The thermostat head of a water bath stands across the rear of the open tank, and this part carries it. Origin: the tank's centre, on top of its rim; x right, y rear, z up, in mm.

- Rim: 324 x 528; mouth 300 wide. Stay behind y 126, for racks.
- Casing: side faces at x ±164. Left: slots 13 x 2.8 in the 1 mm wall at y 155 and 215, z -15. Right: M4 thread at y 151, z -20.
- Rear panel: begins at y 240 and stands out to x ±167.5 there; face at y 270, M4 thread at x -79, z -16.
- Head facing front: M4 studs at (-126, 152) and (-37, 244). Facing left: (-126, 238) and (-34, 149). Nuts 10 across go underneath. An 88 mm coil must pass through; the parts above it lie within a 93 mm square about (-80, 194), its corners free.

Users push the head with 100 N, 213 above the rim. Steam reaches 100 °C. It must come off with few screws. 2,000 a year.

A leaning user sets the load: 100 N x 213 mm = 21 N·m. I laser-cut and fold the bridge from 2 mm stainless 304 and polish it.

The deck is 134 mm from front to rear. A 12 mm fold at the front and a 25 mm one behind stiffen it across the tank; its give under the push is to be tested.

Two hooks, 11 mm wide, hold the left side, so only two screws remain: one in a tab on the right, one in the rear fold. A backward push tips the bridge about the rim's rear edge and lifts the front hook with at most 21,300 / 106 = 200 N. At 2.5 mm from the upright this gives 200 x 2.5 / (11 x 2² / 6) = 68 MPa. The hooked edge stands 1.5 mm off the casing, because the hooks' inside bends would otherwise foul the slots.

The opening is 97 mm square and passes the coil with the head facing either way. Corner radii of 16 to 32 mm leave metal round the four stud holes.

The model, in CadQuery:

```python
"""Bridge. Lies on the rim at z = 0; hooks on the left, a screwed tab on the right and a screwed flange behind."""

import cadquery as cq

THICK = 2.0
CLEAR, WIDE = {3: 3.4, 4: 4.5}, 5.5  # clearance holes for M3 and M4, and for M4 across welds and several bends
RIM_Z = 255
CASE_X = 164
SLOT_YS = (155, 215)
PANEL_Y = 240
PANEL_DEPTH = 30
HEAD_X = -79
HEAD_Y = 207
BRIDGE_X, BRIDGE_FRONT, BRIDGE_REAR = CASE_X + THICK, 138, PANEL_Y + PANEL_DEPTH + THICK
APRON_W, APRON_H, TAB_H, TAB_END = 280, 12, 30, 238
HOOK_W = 11
HOOK_L = 9
HOOK_DROP = 18
HOOK_PLAY = 1.5
BRIDGE_SCREW_Y, BRIDGE_SCREW_Z = 151, 235
REAR_FLANGE = 25
REAR_FIXING_Z = 239
OPENING, OPENING_AT, OPENING_RS = (97, 97), (-3, -12), (32, 32, 16, 18)  # passes the coil either way round
HEAD_STUDS = [(-47, -55), (42, 37)]  # on a diagonal, so that a push on the head can't lever the deck up
# the head can be lifted off and nutted on again facing left
TURNED = cq.Location((8, -16, 0), (0, 0, 1), -90)


def strip(points, t):
    """Section of a folded sheet: one face runs through the points and the metal lies to its left.
    Inside radii are one thickness."""
    face = [cq.Vector(*p) for p in points]
    along = [(b - a).normalized() for a, b in zip(face, face[1:])]
    left = [cq.Vector(-d.y, d.x) for d in along]
    back = [p + (a + b) * (t / (1 + a.dot(b))) for p, a, b in zip(face, [left[0], *left], [*left, left[-1]])]
    section = cq.Sketch().polygon([p.toTuple() for p in [*face, *back[::-1], face[0]]])
    for k in range(1, len(face) - 1):
        inside, outside = (back[k], face[k]) if left[k - 1].cross(left[k]).z > 0 else (face[k], back[k])
        for corner, radius in ((inside, t), (outside, 2 * t)):
            section = section.reset().vertices(cq.NearestToPointSelector(corner.toTuple())).fillet(radius)
    return section.reset()


t, left = THICK, -BRIDGE_X - HOOK_PLAY
start = BRIDGE_FRONT + 2 * t

# deck, apron and rear flange
bridge = (
    cq.Workplane("YZ")
    .placeSketch(
        strip([(BRIDGE_REAR, t - REAR_FLANGE), (BRIDGE_REAR, t), (BRIDGE_FRONT, t), (BRIDGE_FRONT, t - APRON_H)], t)
    )
    .extrude(APRON_W / 2, both=True)
    .edges("|Y")
    .filter(lambda e: e.Center().z < -t)
    .fillet(5)
)
deck = (
    cq.Workplane("XY", origin=(left + 2 * t, start, 0))
    .box(BRIDGE_X - left - 4 * t, BRIDGE_REAR - start - 2 * t, t, centered=False)
    .edges("|Z and >Y")
    .fillet(3)
)

# tab and hooked edge
sides = (
    cq.Workplane("XZ", origin=(0, start, 0))
    .placeSketch(
        strip(
            [(BRIDGE_X, t - TAB_H), (BRIDGE_X, t), (left, t), (left, t - HOOK_DROP), (left + HOOK_L, t - HOOK_DROP)],
            t,
        )
    )
    .extrude(start - TAB_END)
    .edges("|X and <Z")
    .fillet(3)
)

# two hooks are left of its return
hooks = (
    cq.Workplane("XY", origin=(left, 0, 3 * t - HOOK_DROP))
    .pushPoints([(0, y) for y in SLOT_YS])
    .rect(3 * HOOK_L, HOOK_W)
    .extrude(-2 * t)
)
gaps = (
    cq.Workplane("XY", origin=(left, HEAD_Y, 3 * t - HOOK_DROP))
    .rect(3 * HOOK_L, 200)
    .extrude(-2 * t)
    .cut(hooks)
)
bridge = bridge.union(deck).union(sides.cut(gaps))

opening = (
    cq.Workplane("XY", origin=(HEAD_X + OPENING_AT[0], HEAD_Y + OPENING_AT[1], 0))
    .rect(*OPENING)
    .extrude(t)
)
for corner, radius in zip(("<X and <Y", "<X and >Y", ">X and <Y", ">X and >Y"), OPENING_RS):
    opening = opening.edges("|Z and " + corner).fillet(radius)
studs = (
    cq.Workplane("XY", origin=(HEAD_X, HEAD_Y, 0))
    .pushPoints([(x, y, 0) for x, y in HEAD_STUDS])
    .pushPoints(
        [(x, y, 0) for x, y in HEAD_STUDS]
        + [(TURNED * cq.Location((x, y, 0))).toTuple()[0] for x, y in HEAD_STUDS]
    )
    .circle(CLEAR[4] / 2)
    .extrude(t)
) if False else (
    cq.Workplane("XY", origin=(HEAD_X, HEAD_Y, 0))
    .pushPoints(
        [(x, y, 0) for x, y in HEAD_STUDS]
        + [(TURNED * cq.Location((x, y, 0))).toTuple()[0] for x, y in HEAD_STUDS]
    )
    .circle(CLEAR[4] / 2)
    .extrude(t)
)
tab_screw = (
    cq.Workplane("YZ", origin=(BRIDGE_X, BRIDGE_SCREW_Y, BRIDGE_SCREW_Z - RIM_Z))
    .circle(WIDE / 2)
    .extrude(-t)
)
rear_screw = (
    cq.Workplane("XZ", origin=(HEAD_X, BRIDGE_REAR, REAR_FIXING_Z - RIM_Z))
    .circle(WIDE / 2)
    .extrude(t)
)

result = bridge.cut(opening).cut(studs).cut(tab_screw).cut(rear_screw)
```
